- Carries a rubber-like buffer that ends the swing of a robot's arm.
- Datum: the machined face of a cast-iron boss, with a blind bore 50 mm across and 50 mm deep.
- The buffer is a bought sleeve: 39 mm bore, 70 mm outside, 28 mm long. It has to sit from 55 to 83 mm above the face.
- The moving stop meets it between 65 and 83 mm.
- Worst load is 59 kN sideways, the drive's peak torque at that radius.
- Nothing may stand above 85 mm, as the arm passes there.
- The sleeve is renewed after a blow; the post too must come out of its blind bore if damaged.
- Dust, splashes, no regular oiling.
- Three to a robot, 1,200 a year.

A post that sticks out 83 mm is a cantilever, and bending decides its size. The load acts about 74 mm from the boss: 59,000 x 74 / 12,270 mm³ = 356 MPa in a 50 mm shank. Tempered 42CrMo4 yields at some 650 MPa at this size; mild steel would bend.

The shank fills the bore over its full 50 mm and is ground 0.03 mm oversize for a press fit, so no screw has to carry the blow. A plain shank would shut air into the blind bore, which resists the press and can keep the post off the floor. So a flat 0.5 mm deep runs from the shank's foot to 2 mm above the boss's face, and lets the air out. The post is pressed in with the flat to one side of the blow, where bending hardly strains it, and a dab of sealant then shuts the gap against splashes. At 55 mm it steps down to a 40 mm neck, which grips the 39 mm sleeve and gives it a shoulder to sit on. A 2 mm radius eases the step.

An M12 thread in the end takes a puller, the only way out of a blind bore. The post is turned from bar, its flat is milled, and it is blackened.

The model, in build123d:

```python
"""Buffer post."""

import math
from collections import namedtuple
from build123d import *

X, Y, Z = Vector(1, 0, 0), Vector(0, 1, 0), Vector(0, 0, 1)
WORLD = Location()
LEAD = 0.5  # lead-in chamfer
TIGHT = 0.03
PITCH = {3: 0.5, 4: 0.7, 5: 0.8, 6: 1, 8: 1.25, 10: 1.5, 12: 1.75, 16: 2, 20: 2.5}
POINT = math.tan(math.radians(31)) / 2  # a drill's point, in diameters


def on(at, way, across=None):
    """A frame at a point, with its z along way."""
    return Location(Plane(at, x_dir=across or (X if abs(Vector(way).X) < 0.7 else Y), z_dir=way))


def level(z):
    return Plane.XY.offset(z)


def joined(arcs):
    """The face inside a round of arcs (start, middle, end) or corners, joined by straight lines."""
    edges = []
    for arc, following in zip(arcs, arcs[1:] + arcs[:1]):
        gap = (following[0] - arc[-1]).length > 1e-6
        if len(arc) == 3:
            edges.append(Edge.make_three_point_arc(arc[0], arc[1], arc[2] if gap else following[0]))
        if gap:
            edges.append(Edge.make_line(arc[-1], following[0]))
    face = Face(Wire(edges))
    way = math.copysign(1, face.normal_at().Z)
    face = face if way > 0 else -face
    face.arcs = arcs if way > 0 else [arc[::-1] for arc in arcs[::-1]]
    return face


def rounded(corners):
    """A polygon of (x, y) or (x, y, corner radius); a negative radius is a chamfer."""
    spots, arcs = [Vector(c[0], c[1]) for c in corners], []
    for k, (spot, corner) in enumerate(zip(spots, corners)):
        r = corner[2] if len(corner) > 2 else 0
        back, ahead = (spots[k - 1] - spot).normalized(), (spots[(k + 1) % len(spots)] - spot).normalized()
        half = math.radians(back.get_angle(ahead)) / 2
        if r > 0:
            arcs.append((spot + back * (r / math.tan(half)), spot + (back + ahead).normalized() * (r / math.sin(half) - r), spot + ahead * (r / math.tan(half))))
        else:
            arcs += [(spot - back * r,), (spot - ahead * r,)] if r else [(spot,)]
    return joined(arcs)


def half_section(profile):
    """The face to revolve about z, from (diameter, z) or (diameter, z, radius or -chamfer)."""
    return Plane.XZ * rounded([(c[0] / 2, *c[1:]) for c in profile])


def turn(profile, place=WORLD, mode=Mode.ADD):
    """Revolves a profile about the z of a frame."""
    revolve(place * half_section(profile), Axis(place.position, Plane(place).z_dir), mode=mode)


Holes = namedtuple("Holes", "spots way d depth tap thread pitch sink ream", defaults=(0, 0, 0, None, False))


def spots_on(plane, points):
    return [plane.from_local_coords(tuple(p)) for p in points]


def tapped(plane, points, way, size, thread, depth=None, pitch=None):
    pitch = pitch or PITCH[size]
    return Holes(spots_on(plane, points), way, round(size - pitch, 1), depth or thread + 3 * pitch, size, thread, pitch)


def drill(*tables):
    """Cuts tables of holes; threads are plain, at their major diameter."""
    for t in tables:
        mouth = [(t.tap, 0), (t.tap, t.thread), (t.d, t.thread)] if t.tap else [(t.sink[0], 0), t.sink, (t.d, t.sink[1])] if t.sink else [(t.d, 0)]
        floor = [(t.d, t.depth), (t.d - 0.5, t.depth)] if t.ream and t.d > 13 else [(t.d, t.depth)]  # a large reamer follows a drill 0.5 smaller
        tool = Solid.revolve(half_section([(0, 0), *mouth, *floor, (0, t.depth + POINT * floor[-1][0])]), 360, Axis.Z)
        add([on(spot, t.way) * tool for spot in t.spots], mode=Mode.SUBTRACT)


BUFFER_D = 50
BUFFER_SET = 50
BUFFER = (70, 28)
BUFFER_NECK = 40
BUFFER_STEP = 55
AIR_FLAT = (0.5, 2)  # its depth, and its end above the boss's face


def post_profile(step):
    end = step + BUFFER[1]
    return [(0, -BUFFER_SET), (BUFFER_D + TIGHT, -BUFFER_SET, -1), (BUFFER_D + TIGHT, step, -LEAD), (BUFFER_NECK, step, 2), (BUFFER_NECK, end, -1), (0, end)]


def post_hole(step):
    """For a puller."""
    return tapped(level(step + BUFFER[1]), [(0, 0)], -Z, 12, 18)


def air_flat():
    """Lets the air out of the blind bore; it is set to one side of the blow."""
    deep, end = AIR_FLAT
    x, half = (BUFFER_D + TIGHT) / 2 - deep, BUFFER_D / 4
    sketch = rounded([(x, -half), (x + 2 * deep, -half), (x + 2 * deep, half), (x, half)])
    add(level(-BUFFER_SET) * Solid.extrude(sketch, Z * (BUFFER_SET + end)), mode=Mode.SUBTRACT)


step = BUFFER_STEP

with BuildPart() as post:
    turn(post_profile(step))
    drill(post_hole(step))
    air_flat()

result = post.part
```
